This lever ends the robot's swing while letting it pass 180° each way. It turns on a 49.9 mm trunnion, 385 mm from the swing axis. A retaining washer sits 25.8 mm above the trunnion's flat seat.

All positions count from the pivot, with the lever pointing at the swing axis. A dog on the turret, whose tip runs on a 253 mm radius about the swing axis, pushes one flank. The turret's skirt has a radius of 195 mm. At 16° to either side the other flank meets a buffer, 30 mm wide, 125 mm from the pivot. In a crash the buffer's support folds until the lever stands at 39°, and the dog must still not slip past.

Worst loads: 210 kN from the support, 180 kN from the dog at 146 mm, 30 kN at the pivot. Indoors, lightly oiled; 400 a year.

Length comes first. At 185 mm the nose clears the skirt by 5 mm, and its corners by 4 mm as they swing past; at 39° its nearer corner is still about 5 mm inside the dog's tip circle.

The lever bends most just inside the buffer's near edge, 114 mm from the pivot, where the buffer's spread force has taken up the pivot's 30 kN: 30 kN x 114 mm, less 0.06 kN m for the 4 mm of buffer before that point, gives 3.36 kN m. A section 48 mm wide and 25.4 thick has 9,750 mm³, so the stress is about 345 MPa. Mild steel would yield, and so would normalized C45, which at this thickness is sure of only 305 MPa: it falls 40 MPa short. It wouldn't fold, as that takes 4.5 kN m, but it could stay bent. Before it is made, the lever must therefore be specified as C45 quenched and tempered to a yield of 370 MPa or more, after flame-cutting and before the eye is bored; then it only just holds.

The 25.4 mm plate leaves 0.4 mm of end play under the washer. Round the 50 mm eye the lever widens to 100, which leaves 25 mm of metal on each side. It is symmetrical, because it works both ways.

The outline is flame-cut, since dog and buffer need no exact edge. Only the eye is bored, with 0.1 mm of play on the trunnion.

The part in CadQuery (millimetres):

```python
"""Stop lever."""

import cadquery as cq

LEAD = 0.8  # lead-in chamfer

LEVER_PIN_D = 50
LEVER_NOSE = 185
LEVER_W = 48
LEVER_ROOT = 58
LEVER_HUB = 100
LEVER_T = 25.4
LEVER_SHOULDER = (LEVER_HUB - LEVER_W) / 2 - LEVER_ROOT
LEVER_HALF = [
    (LEVER_W / 2, -LEVER_NOSE),
    (LEVER_W / 2, -LEVER_ROOT),
    (LEVER_HUB / 2, LEVER_SHOULDER),
    (LEVER_HUB / 2, LEVER_HUB / 2),
]
LEVER = LEVER_HALF + [(-x, y) for x, y in LEVER_HALF[::-1]]

shoulders = cq.selectors.BoxSelector(
    (-LEVER_HUB, -LEVER_ROOT - 1, 0), (LEVER_HUB, LEVER_SHOULDER + 1, LEVER_T)
)

result = (
    cq.Workplane("XY")
    .polyline(LEVER)
    .close()
    .extrude(LEVER_T)
    .edges("|Z")
    .edges(shoulders)
    .fillet(20)
    .edges("|Z and <Y")
    .fillet(4)
    .edges("|Z and >Y")
    .fillet(40)
    .faces(">Z")
    .workplane(origin=(0, 0, LEVER_T))
    .cskHole(LEVER_PIN_D, LEVER_PIN_D + 2 * LEAD, 90)
)
```
